Upright camera mount at the front of a small quadcopter. Datum: lens axis, x sideways, y up, mm.

- It stands between two decks, each 2 thick. The lower one's top face is at y -10, the upper one's underside at y 10, and posts hold them 20 apart.
- Both decks have round-ended slots, 7.6 x 1.7 overall, at x ±26.5 and are cut away over x ±19, from the plate's back face forwards.
- Camera board, 26 x 17, flat against the back, with bare solder joints. Its image sensor is 6 square and stands 1.2 proud.
- Lens holder on the front; M2 screws at x ±10 go through board and plate into it.
- Owners will fit other camera boards and tie their leads.
- Camera mass about 9 g; it must not rattle, or the picture shakes.
- 1,500 a year.

The camera's solder joints touch this plate, so it must insulate. Phenolic laminate 1.5 mm thick does, suits the 1.7 mm slots, and can be drilled and routed in one set-up.

Rattle is the real problem. The shoulders are 20.1 mm apart, 0.1 more than the posts, so the deck screws clamp the plate. Its lower tabs are 6.5 mm wide and nearly fill their slots, whose round ends leave 6.7 mm for a tab 1.5 mm thick, which locates it; the upper ones are 4.4 mm and go in easily. The lower tabs' roots have round reliefs, because a cutter's fillet there would hold the shoulders off the deck.

A 9 mm hole clears the sensor's corners, which span 8.5 mm. The middle of the plate is a tongue 36 mm wide that runs down past the lower deck. It gives room for four slots for other camera boards, one of them beside the lens, and two for ties.

The model, in CadQuery:

```python
"""Nose plate. Lies flat; y is the height above the lens axis."""

import cadquery as cq

BOARD_T = 2
DECK_GAP = 20
PLATE_T = 2
THIN_T = 1.5  # this plate; PLATE_T is the upper deck's thickness
M2_HOLE = 2.2
CORNER_R, FINE_R = 1.5, 0.8  # routed corners
TAB_W = 4.4
TAB_SLOT_W = 1.7
PINCH = 0.1  # the shoulders are this much further apart than the posts are long, so that the deck screws clamp the plate
KEY_W = 6.5  # the lower tabs nearly fill their slots and locate the plate
NOSE_TAB_X, NOSE_HALF, TONGUE_HALF, TONGUE_DROP = 26.5, 33, 18, 18
SENSOR_HOLE = 9
HOLDER_SCREWS = 20


def tab(x, y, length, width):
    """The four corners of a tab on a level edge, toward +x."""
    return [(x - width / 2, y), (x - width / 2, y + length), (x + width / 2, y + length), (x + width / 2, y)]


def at_key_root(e):
    """The roots of the lower tab, which are relieved instead of rounded."""
    c = e.Center()
    return abs(c.y + edge) < 0.01 and abs(c.x - NOSE_TAB_X) < KEY_W / 2 + 2 * FINE_R + 0.01


edge, top_tab = (DECK_GAP + PINCH) / 2, PLATE_T - PINCH / 2
chin = -DECK_GAP / 2 - TONGUE_DROP
key_in, key_out = NOSE_TAB_X - KEY_W / 2, NOSE_TAB_X + KEY_W / 2

# the +x half, with the reliefs beside the lower tab
half = (
    cq.Workplane("XY")
    .moveTo(0, chin)
    .lineTo(TONGUE_HALF, chin)
    .lineTo(TONGUE_HALF, -edge)
    .lineTo(key_in - 2 * FINE_R, -edge)
    .threePointArc((key_in - FINE_R, -edge + FINE_R), (key_in, -edge))
    .polyline(tab(NOSE_TAB_X, -edge, PINCH / 2 - BOARD_T, KEY_W)[1:], includeCurrent=True)
    .threePointArc((key_out + FINE_R, -edge + FINE_R), (key_out + 2 * FINE_R, -edge))
    .lineTo(NOSE_HALF, -edge)
    .lineTo(NOSE_HALF, edge)
    .polyline(tab(NOSE_TAB_X, edge, top_tab, TAB_W)[::-1], includeCurrent=True)
    .lineTo(TONGUE_HALF, edge)
    .lineTo(TONGUE_HALF, edge + top_tab)
    .lineTo(0, edge + top_tab)
    .close()
    .extrude(THIN_T)
)
half = (
    half.edges("|Z")
    .filter(lambda e: e.Center().x > 1 and e.Center().y < chin + 0.01)
    .fillet(2 * CORNER_R)
)
half = (
    half.edges("|Z")
    .filter(lambda e: e.Center().x > 1 and e.Center().y > -edge - BOARD_T - 1 and not at_key_root(e))
    .fillet(FINE_R)
)
plate = half.mirror("YZ", union=True)

plate = plate.pushPoints([(0, 0)]).circle(SENSOR_HOLE / 2).cutBlind(THIN_T)
for x, y, angle in [(-13.5, 7, -45), (-12, -19, 45), (12, -19, -45), (0, -17, 90)]:  # slots for other camera boards
    plate = plate.pushPoints([(x, y)]).slot2D(7, M2_HOLE, angle).cutBlind(THIN_T)
plate = plate.pushPoints([(9, chin + 3), (-9, chin + 3)]).slot2D(4, TAB_SLOT_W).cutBlind(THIN_T)  # tie slots
window = cq.Sketch().rect(6, 4.5).vertices().fillet(FINE_R).reset()
plate = plate.pushPoints([(13, 6.8)]).placeSketch(window).cutBlind(THIN_T)  # lead window
plate = (
    plate.pushPoints([(-HOLDER_SCREWS / 2, 0), (HOLDER_SCREWS / 2, 0)])
    .circle(M2_HOLE / 2)
    .cutBlind(THIN_T)
)

result = plate
```
